- Holds a ring magnet on a motor shaft, just behind three fixed Hall sensors that tell the drive the rotor's angle.
- Datum: a shoulder on the shaft, 9.8 mm across. The hub comes on from the rear.
- Behind the shoulder the shaft is 7.99 mm. It has a flat, 0.5 mm deep and 5 mm long, centred at 5.5 mm.
- Ring magnet: 20 mm outside, 14 mm bore, 2.5 mm thick, its front face in the shoulder's plane. The bore has a flat, 6.2 mm from the axis, that must face the same way as the shaft's flat.
- A brake hub, 20.7 mm over its corners, is pushed against the rear of this part and must stop at 8.5 mm.
- Free space round the part: 22 mm diameter.
- 4,000 rpm, negligible torque, 600 a year.

Angle matters more than strength here, so every feature refers to the shaft's flat. An M3 set screw at 5.5 mm bears on that flat. The magnet's seat has its own flat on the same side, 6.18 mm from the axis, so the ring fits at one angle only.

The seat is 13.96 mm across and 2.5 mm long, which leaves 0.02 mm all round for adhesive. Behind it the body grows to 18 mm. That step backs the magnet, and its 5 mm wall holds a 4 mm set screw fully below the surface. Total length is 8.5 mm, so the rear face is the brake hub's stop.

I use 6061-T6 because it is non-magnetic and doesn't short the ring's poles. Seat and 8 mm bore are turned in one chucking. The flat is milled, and the screw hole is drilled in a jig that locates on it.

The part in build123d (millimetres):

```python
"""Sensor hub."""

from build123d import *

LEAD_IN = 0.3
GLUE = 0.02
HUB_SEAT = 8
RING_D = 20
RING_BORE = 14
RING_FLAT = 6.2
RING_T = 2.5
SENSOR_HUB_D = 18
SENSOR_HUB_L = 8.5
SENSOR_SCREW_Z = (RING_T + SENSOR_HUB_L) / 2


def section(outline):
    """The half section through (diameter, z) points, to be revolved about Z."""
    with BuildSketch(Plane.XZ, mode=Mode.PRIVATE) as half:
        Polygon(*[(d / 2, z) for d, z in outline], align=None)
    return half.sketch


def spigot(d, root, tip):
    """Section of a round step with a lead-in at its tip."""
    back = LEAD_IN if tip < root else -LEAD_IN
    return section([(0, root), (d, root), (d, tip + back), (d - 2 * LEAD_IN, tip), (0, tip)])


def recess(d, mouth, floor):
    """Section of a bore with a lead-in at its mouth."""
    inward = LEAD_IN if floor > mouth else -LEAD_IN
    return section([(0, mouth), (d + 2 * LEAD_IN, mouth), (d, mouth + inward), (d, floor), (0, floor)])


def set_screw_hole(z):
    with BuildPart(mode=Mode.PRIVATE) as hole:
        with BuildSketch(Plane.YZ):
            with Locations((0, z)):
                Circle(3 / 2)
        extrude(amount=SENSOR_HUB_D)
    return hole.part


with BuildPart() as hub:
    revolve(spigot(RING_BORE - 2 * GLUE, RING_T, 0), Axis.Z)
    with Locations((RING_FLAT - GLUE, 0, 0)):
        Box(RING_D, RING_D, RING_T, align=(Align.MIN, Align.CENTER, Align.MIN), mode=Mode.SUBTRACT)
    with Locations((0, 0, RING_T)):
        Cylinder(SENSOR_HUB_D / 2, SENSOR_HUB_L - RING_T, align=(Align.CENTER, Align.CENTER, Align.MIN))
    revolve(recess(HUB_SEAT, 0, SENSOR_HUB_L), Axis.Z, mode=Mode.SUBTRACT)
    add(set_screw_hole(SENSOR_SCREW_Z), mode=Mode.SUBTRACT)

result = hub.part
```
